This shaft carries a robot's track sprocket and brings it the gearbox's torque. Positions are in mm outward from the hull wall's outer face.

- Gearbox: hollow output, bore 30 with an 8 mm keyway, from −6 to −64.
- Bearings: two 30208 taper rollers (40 × 80 × 19.75), back to back, at 9.5 to 29.25 and 35.25 to 55. A lock nut M40 × 1.5, 12 wide, sets them from the inner side.
- Lip seal: 48 mm, at 57 to 64.
- Sprocket hub: bore 35 with a 10 mm keyway, from 68 to 111, held by a washer and an M10 screw.
- Torque: 170 N·m continuous, 300 peak, both ways.
- Track pull: up to 6 kN across the shaft at 100.
- Mud and water outside the seal.
- 80 a year.

Everything goes on from one end or the other, so the shaft is thickest at the seal and steps down both ways: 48, then 40 and 30 inward, 35 outward. The 48 mm land is also the shoulder for the outer bearing and for the hub.

At 68, where the 35 mm end begins, 6 kN × 32 mm = 192 N·m gives 46 MPa. In the 30 mm end 300 N·m gives 57 MPa of shear before the key seat's notch. 42CrMo4 leaves ample reserve for shocks from the track.

The outer bearing sits tight on its journal. The inner one has a sliding seat, so the nut can draw it up until no end play is left. An undercut ends the thread beneath that bearing.

The shaft is turned from both ends, its key seats milled and its journals ground. It stops at 110, 1 mm inside the hub, so the end screw clamps the hub and not the shaft.

The part in CadQuery (millimetres):

```python
"""Drive shaft."""

import cadquery as cq

DRIVE_BEARING, DRIVE_CUPS, DRIVE_SEAL = (40, 80, 19.75), (29.25, 35.25), (48, 62, 7)  # the cups stand back to back on a shoulder between these
DRIVE_CONES, DRIVE_THREAD = (DRIVE_CUPS[0] - DRIVE_BEARING[2], DRIVE_CUPS[1] + DRIVE_BEARING[2]), (-5, 10.5)
K5 = 0.006


def tapped(d, depth, pitch, z):
    """A blind thread, with the tap drill's hole running on below it."""
    core, end = (d - pitch) / 2, depth + 2 * pitch
    return (
        cq.Workplane("XZ", origin=(0, 0, z))
        .polyline([(0, 0), (d / 2, 0), (d / 2, -depth), (core, -depth), (core, -end), (0, -end - 0.6 * core)])
        .close()
        .revolve(360, (0, 0), (0, 1))
    )


def keyseat(d, width, depth, z, length):
    """A DIN 6885 A key seat in a shaft, on +x."""
    floor = cq.Plane(origin=(d / 2 - depth, 0, z), xDir=(0, 0, 1), normal=(1, 0, 0))
    return cq.Workplane(floor).slot2D(length, width).extrude(2 * depth)


r, seal, (start, end) = DRIVE_BEARING[0] / 2, DRIVE_SEAL[0] / 2, DRIVE_THREAD

# the nut draws the inner cone up its journal until no end play is left
shaft = (
    cq.Workplane("XZ")
    .polyline([
        (0, -62), (14.98 - 1, -62), (14.98, -62 + 1), (14.98, start),
        (r - 1, start), (r, start + 1), (r, end),
        (r - 1.15, end), (r - 1.15, end + 3.15), (r, end + 3.15),
        (r, DRIVE_CUPS[1] - 0.5), (r + K5, DRIVE_CUPS[1]), (r + K5, DRIVE_CONES[1]),
        (seal - 0.5, DRIVE_CONES[1]), (seal, DRIVE_CONES[1] + 0.5), (seal, 68 - 1), (seal - 1, 68),
        (17.48, 68), (17.48, 110 - 1), (17.48 - 1, 110), (0, 110),
    ])
    .close()
    .revolve(360, (0, 0), (0, 1))
    .cut(keyseat(30, 8, 4, -34, 40))
    .cut(keyseat(35, 10, 5, 89, 36))
    .cut(tapped(10, 23, 1.5, 110))
)

result = shaft
```
